In a robot's elbow a small servo motor drives the forearm's roll through spur gears, and this piece holds the motor's flange 33 off the housing's face and closes the grease room between them. On the motor's axis the housing has a bore of Ø44 H7, with an O-ring gland of Ø48, 1.2 deep, round its mouth, and four M5 threads on Ø70, 12 deep; the motor has a 60 mm square flange, 7 thick, with a pilot of Ø50, 3 high, and four clearance holes on the same Ø70, and its pinion, Ø35 over the teeth, must pass through. The motor weighs 1.7 kg and gives 4 N m at its peak, the gears' 45 mm centre distance relies on this piece, paint mist settles outside, and one is needed per arm, 300 a year.

Gear backlash depends on how truly motor and housing line up, so this is a milled piece with a pilot at each end: a Ø43.96 spigot, 4 long, for the housing and a Ø50 H7 seat for the motor. The load is small, and 6061-T6 cut from square bar is strong enough and quick to mill in two set-ups.

Housing threads and motor holes share one circle, so four long M5 screws clamp motor, adapter and housing together. The motor end is therefore 12 thick with four ears, 13 wide, for the screws. The rest is a plain neck of Ø60, and the screws pass 2.5 mm outside it.

A 39 mm bore leaves 2 mm round the pinion. An O-ring sits in a gland round the motor's pilot. The neck's flat end closes the one round the housing's bore.

The model, in OpenSCAD:

```openscad
// J4 motor adapter.

$fn = 96;
eps = 0.01;

CLEARANCE = 5.5;  // for M5
PLAY = 0.04;
LEAD_IN = 0.6;
THIN_CORD = 1.5;  // O-ring
SQUEEZED = 0.8;   // the share of the cord that its gland leaves

// The motor: its pilot's diameter and its screws' circle
M4_PILOT = 50;
M4_CIRCLE = 70;

BARREL_X = 92;
J4_MOTOR_X = 59;
J4_MOTOR_SEAT = 44;

ADAPTER_L = BARREL_X - J4_MOTOR_X;
ADAPTER_NECK = [60, 21];  // diameter, height
ADAPTER_EAR = 13;
ADAPTER_FILLET = 5.5;
ADAPTER_SPIGOT = [J4_MOTOR_SEAT - PLAY, 4];  // diameter, height

// The stepped bore: diameter and depth from the mouth of each step, and the lead-in chamfers
ADAPTER_GLAND = [54, SQUEEZED * THIN_CORD];
ADAPTER_PILOT = [M4_PILOT, 4];
ADAPTER_BORE = 39;
ADAPTER_LEADS = [0.2, 0.3];


// A chamfered stub below z = 0.
module spigot(d, height) {
    rotate_extrude()
        polygon([
            [0, 0],
            [d / 2, 0],
            [d / 2, LEAD_IN - height],
            [d / 2 - LEAD_IN, -height],
            [0, -height]
        ]);
}

module slot(length, width) {
    hull()
        for (x = [-length / 2, length / 2])
            translate([x, 0]) circle(d = width);
}

module adapter_flange() {
    offset(r = -ADAPTER_FILLET) offset(delta = ADAPTER_FILLET) {
        circle(d = ADAPTER_NECK[0]);
        for (angle = [-45, 45])
            rotate(angle) slot(M4_CIRCLE, ADAPTER_EAR);
    }
}

// The motor's seat, open at both ends.
module bore() {
    gland_r = ADAPTER_GLAND[0] / 2;
    pilot_r = ADAPTER_PILOT[0] / 2;
    gland_z = ADAPTER_L - ADAPTER_GLAND[1];
    pilot_z = ADAPTER_L - ADAPTER_PILOT[1];
    bottom = -ADAPTER_SPIGOT[1] - eps;

    rotate_extrude()
        polygon([
            [0, ADAPTER_L + eps],
            [gland_r + ADAPTER_LEADS[0], ADAPTER_L + eps],
            [gland_r + ADAPTER_LEADS[0], ADAPTER_L],
            [gland_r, ADAPTER_L - ADAPTER_LEADS[0]],
            [gland_r, gland_z],
            [pilot_r + ADAPTER_LEADS[1], gland_z],
            [pilot_r, gland_z - ADAPTER_LEADS[1]],
            [pilot_r, pilot_z],
            [ADAPTER_BORE / 2, pilot_z],
            [ADAPTER_BORE / 2, bottom],
            [0, bottom]
        ]);
}

module screw_holes() {
    for (angle = [45 : 90 : 315])
        rotate(angle)
            translate([M4_CIRCLE / 2, 0, ADAPTER_NECK[1] - eps])
                cylinder(d = CLEARANCE, h = ADAPTER_L - ADAPTER_NECK[1] + 2 * eps);
}

module adapter() {
    neck = ADAPTER_NECK[0];
    shoulder = ADAPTER_NECK[1];

    difference() {
        union() {
            translate([0, 0, shoulder])
                linear_extrude(ADAPTER_L - shoulder) adapter_flange();
            translate([0, 0, shoulder]) spigot(neck, shoulder);
            spigot(ADAPTER_SPIGOT[0], ADAPTER_SPIGOT[1]);
        }
        bore();
        screw_holes();
    }
}

adapter();
```
